Job: carry the return shaft of a pallet pusher's chain and let the chain be tightened. Datum is the shaft's axis in its slackest position; "out" is away from the drive.

- Two channels run along the chain with their open sides facing each other, 310 mm apart. Their lower flanges are 8 mm thick, and they end 90 mm out from the datum.
- The shaft lies 42.9 mm below the flanges' underside, in two pillow blocks hung from this part. They stand 100 mm to each side, with M14 bolts 121 mm apart along the chain and feet 165 mm long.
- The blocks must move 25 mm out. Jack screws push them from lugs under this part, 87 to 97 mm in from the datum.
- The sprocket is 127.5 mm across; the chain is 17 mm wide over its pins and leaves above the flanges.
- The chain pulls the shaft inward with up to 5.2 kN.

60 a year.

I fill the gap between the two channels with a flat 8 mm S235 plate, 310 wide. It has the thickness of their lower flanges, so it lies flush and is welded to them edge to edge.

Four slots, 15.5 wide with 25 mm of travel, take the M14 bolts. Drawn fully out, a block's foot reaches 107.5 mm from the datum, so the plate runs to 110. Inward it ends at 105, which gives the jack screws' lugs a full seat.

The sprocket stands higher than the plate. A slot 24 wide, open at the outer edge, lets it and the chain through with 3.5 mm on each side of the pins. It stays full width to 61 mm inward, while the sprocket's teeth cross the plate there at about 47.

All of it is one laser-cut outline, without a bend or a thread.

CAD program (build123d, mm):

```python
"""Take-up plate. Its underside is z = 0, 42.9 above the shaft's axis; y = 0 is over that axis at its slackest, and out is -y."""

from math import pi, sin
from build123d import *

CUT = Mode.SUBTRACT
FEED_CHANNEL = (80, 45, 8)
UCP206 = (30, 42.9, 165, 48, 121, 17, 17, 41, 39.7, 15.9, 22.2)
BLOCK_BOLT = 14
FEED_X = 200
RETURN_BEARING_X = 100
TAKE_UP = 25
JACK_LUG_Y = 87
CHAIN_PITCH, SPROCKET_TEETH = 12.7, 30  # ISO 606 08B-1
SPROCKET_R = CHAIN_PITCH / 2 / sin(pi / SPROCKET_TEETH)
CLEAR = {4: 4.5, 5: 5.5, 6: 6.6, 8: 9, 10: 11, 14: 15.5}

half, front, back = FEED_X - FEED_CHANNEL[1], -110, JACK_LUG_Y + 18
with BuildPart() as part:
    with BuildSketch():
        Polygon((-half, front), (half, front), (half, back - 45), (half - 40, back), (40 - half, back), (-half, back - 45), align=None)
        with Locations((0, front)):
            SlotCenterToCenter(2 * (SPROCKET_R - front), 24, rotation=90, mode=CUT)  # room for the sprocket
        with Locations((0, -TAKE_UP / 2)), GridLocations(2 * RETURN_BEARING_X, UCP206[4], 2, 2):
            SlotCenterToCenter(TAKE_UP, CLEAR[BLOCK_BOLT], rotation=90, mode=CUT)
    extrude(amount=FEED_CHANNEL[2])

result = part.part
```
